The preload of a pump's ball bearing is set by moving a stack of magnet rings along a post; this nut moves them. Measure down from the hub above the post.

The post has an M13 x 0.5 thread, silver plated, which ends at 8.3; at 9.4 comes a shoulder 13.96 mm across. The rings are 14 mm inside and 18 outside, their top nominally at 9, and a 60 N spring pushes them up against the nut. They must travel 0.4 mm each way and no further, with a positive stop at both ends.

Round the nut the rotor spins: a 26 mm mouth from 1 to 8, then magnets of 19 mm bore with their top at 8.85. The fitter's tool comes from above, past a hub 20 mm across with three arms. No locking compound is allowed in the vacuum. The order is for 4,000 a year.

The nut's own length makes the upper stop. At 8.6 mm high, with its lower end at 9, it meets the hub after 0.4 mm; going down, it meets the post's shoulder after the same distance.

The tool can only reach outside the 20 mm hub, so the top is a flange 25 mm across, 0.5 mm inside the rotor's mouth. Six notches, 3 mm wide and 1.5 deep, open to its rim, so that the tool finds a pair between the arms at any setting.

A flange that wide must stay away from the spinning magnets. A nose 17.4 mm across and 5 mm long reaches down to the rings and keeps it about 4 mm above the rotor.

The spring's load on the fine thread holds the setting without compound. 316L is non-magnetic and runs against silver. The nut is turned and tapped, and its notches are milled. The lowest 1.5 mm of the bore is opened out to 13.1 mm, so that the nut can pass the end of the post's thread and reach the shoulder.

CAD program (FreeCAD, mm):

```python
"""Adjuster nut, with Z up from its lower end. SPIDER_Z and ADJUSTER_Z are heights in the pump, of the hub's underside and of that end."""

import FreeCAD as App
import Part
from FreeCAD import Vector

EDGE = 0.3
RUN_OUT = 1.5
SPIDER_Z = 47
POST_THREAD = 13
ADJUSTER_D, ADJUSTER_NOSE, ADJUSTER_Z, NOTCH_W, NOTCH_H, NOTCH_R, NOTCHES = 25, 5, 38, 3, 1.5, 11.5, 6
ADJUST = 0.4  # travel of the inner magnets each way
MAGNET_D = 18
ADJUSTER_H = SPIDER_Z - ADJUST - ADJUSTER_Z


def turned(*profiles):
    """A solid of revolution about Z through (radius, z) points."""
    points = [Vector(r, 0, z) for profile in profiles for r, z in profile]
    face = Part.Face(Part.makePolygon(points + points[:1]))
    return face.revolve(Vector(0, 0, 0), Vector(0, 0, 1), 360)


ADJUSTER_OUT = [(MAGNET_D / 2 - EDGE, 0), (MAGNET_D / 2 - EDGE, ADJUSTER_NOSE), (ADJUSTER_D / 2, ADJUSTER_NOSE), (ADJUSTER_D / 2, ADJUSTER_H)]
ADJUSTER_IN = [(POST_THREAD / 2, ADJUSTER_H), (POST_THREAD / 2, RUN_OUT), (POST_THREAD / 2 + 0.05, RUN_OUT), (POST_THREAD / 2 + 0.05, 0)]

nut = turned(ADJUSTER_OUT, ADJUSTER_IN)

# Notch with a round inner end, open at the rim
x_out = NOTCH_R + 2 * NOTCH_W
a = Vector(x_out, -NOTCH_W / 2, ADJUSTER_H)
b = Vector(NOTCH_R, -NOTCH_W / 2, ADJUSTER_H)
mid = Vector(NOTCH_R - NOTCH_W / 2, 0, ADJUSTER_H)
c = Vector(NOTCH_R, NOTCH_W / 2, ADJUSTER_H)
d = Vector(x_out, NOTCH_W / 2, ADJUSTER_H)
outline = Part.Wire([
    Part.makeLine(a, b),
    Part.Arc(b, mid, c).toShape(),
    Part.makeLine(c, d),
    Part.makeLine(d, a),
])
notch = Part.Face(outline).extrude(Vector(0, 0, -NOTCH_H))

for i in range(NOTCHES):
    nut = nut.cut(notch.rotated(Vector(0, 0, 0), Vector(0, 0, 1), 30 + i * 360 / NOTCHES))

result = nut
Part.show(result)
```
